Background: in each shoulder of a delta robot, a servo motor drives a planetary gearbox. This part joins the two housings. Lengths start at the gearbox's input face.

Gearbox side:
- a 56 mm pilot standing 2 mm out, and four M5 threads on a 67 circle, on the square's centre lines;
- a 50 mm clamp hub reaching 12.5 mm out, whose bore takes the motor shaft down to 32 mm below the face;
- its clamp screw lies 6.5 mm out and 18 mm off the axis, and is turned from the side with a 5 mm hexagon key.

Motor side:
- 120 mm square flange, 110 mm spigot 5 mm long, four M8 screws on a 145 circle at the corners;
- shaft 22 × 55 mm.

The motor weighs 9.5 kg, overhangs, and gives 22 N m at peak. Shaft and clamp must run true. Dust must not get in. 300 a year.

The shaft sets the thickness. It is 55 mm long and the gearbox takes 32, so the adapter must be at least 23 mm thick. At 24 there is 1 mm to spare.

Running true matters most, so the 56 mm bore and the 110 mm recess are milled in one set-up, from 6061-T6. The recess is 6 mm deep for a 5 mm spigot, so the flange faces meet first.

Between them an 84 mm pocket leaves a 12 mm floor. It clears the M5 heads, which reach 75.5 mm across. The M8 threads are 17 mm deep and end inside the metal.

A 6.8 mm hole from one side, in line with the clamp screw, lets the key through. Its mouth is tapped M8 for a plug against dust.

The part in build123d (millimetres):

```python
"""Motor adapter. z = 0 is the face on the gearbox."""

import math
from build123d import *

PITCH = {3: 0.5, 4: 0.7, 5: 0.8, 8: 1.25}
TAP_DRILL = {3: 2.5, 4: 3.3, 5: 4.2, 8: 6.8}
CLEARANCE = {3: 3.4, 4: 4.5, 5: 5.5, 8: 9, 10: 11}
DRILL_POINT = 140
LEAD_IN = 0.5
SPIGOT_D, FLANGE_PCD = 110, 145
NECK_PILOT_D = 56
NECK_PCD = 67
CLAMP_OFFSET = 18
CLAMP_AT = 6.5
MOTOR_SQ, MOTOR_CORNER = 120, 7
ADAPTER_T, ADAPTER_RECESS, ADAPTER_POCKET_D, ADAPTER_FLOOR = 24, 6, 84, 12
ADAPTER_THREAD, PLUG_THREAD = 17, 10
UP = (Align.CENTER, Align.CENTER, Align.MIN)
DOWN = (Align.CENTER, Align.CENTER, Align.MAX)


def polar(radius, angle):
    return radius * math.cos(math.radians(angle)), radius * math.sin(math.radians(angle))


def circle_of(pcd, count, start=0):
    return [polar(pcd / 2, start + 360 * i / count) for i in range(count)]


def half_section(*points):
    """Half the section of a round piece, as (radius, z), to revolve about Z."""
    with BuildSketch(Plane.XZ) as section:
        Polygon(*points, align=None)
    return section.sketch


def point_depth(d):
    return d / 2 / math.tan(math.radians(DRILL_POINT / 2))


def drilled_depth(size, thread):
    return thread + 3 * PITCH[size]


def tapped(size, thread):
    """The room of a blind tapped hole that goes down from z = 0."""
    core, deep = TAP_DRILL[size] / 2, drilled_depth(size, thread)
    with BuildPart() as hole:
        revolve(half_section((0, 0), (size / 2, 0), (size / 2, -thread), (core, -thread), (core, -deep),
                             (0, -deep - point_depth(2 * core))), Axis.Z)
    return hole.part


def bored(d, depth, both_ends=False):
    """The room of a bore that goes down from z = 0, with a lead-in at its mouth."""
    r = d / 2
    far = [(r, LEAD_IN - depth), (r + LEAD_IN, -depth)] if both_ends else [(r, -depth)]
    with BuildPart() as hole:
        revolve(half_section((0, 0), (r + LEAD_IN, 0), (r, -LEAD_IN), *far, (0, -depth)), Axis.Z)
    return hole.part


def cut_square(side, corner, z):
    with BuildSketch(Plane.XY.offset(z)) as section:
        Rectangle(side, side)
        chamfer(section.vertices(), corner)
    return section.sketch


FLIP = Rot(180, 0, 0)
FLANGE_HOLES = circle_of(FLANGE_PCD, 4, 45)
NECK_HOLES = circle_of(NECK_PCD, 4)

with BuildPart() as adapter:
    extrude(cut_square(MOTOR_SQ, MOTOR_CORNER, 0), ADAPTER_T)
    with Locations((0, 0, ADAPTER_T)):
        add(bored(SPIGOT_D, ADAPTER_RECESS), mode=Mode.SUBTRACT)
        Cylinder(ADAPTER_POCKET_D / 2, ADAPTER_T - ADAPTER_FLOOR, align=DOWN, mode=Mode.SUBTRACT)
    with Locations(FLIP):
        add(bored(NECK_PILOT_D, ADAPTER_FLOOR), mode=Mode.SUBTRACT)
    with Locations(NECK_HOLES):
        Cylinder(CLEARANCE[5] / 2, ADAPTER_FLOOR, align=UP, mode=Mode.SUBTRACT)
    with Locations([(x, y, ADAPTER_T) for x, y in FLANGE_HOLES]):
        add(tapped(8, ADAPTER_THREAD), mode=Mode.SUBTRACT)
    # Way for the key to the clamp screw, tapped for its plug
    with Locations(Pos(MOTOR_SQ / 2, -CLAMP_OFFSET, CLAMP_AT) * Rot(0, 90, 0)):
        Cylinder(8 / 2, PLUG_THREAD, align=DOWN, mode=Mode.SUBTRACT)
        Cylinder(TAP_DRILL[8] / 2, MOTOR_SQ / 2, align=DOWN, mode=Mode.SUBTRACT)

result = adapter.part
```
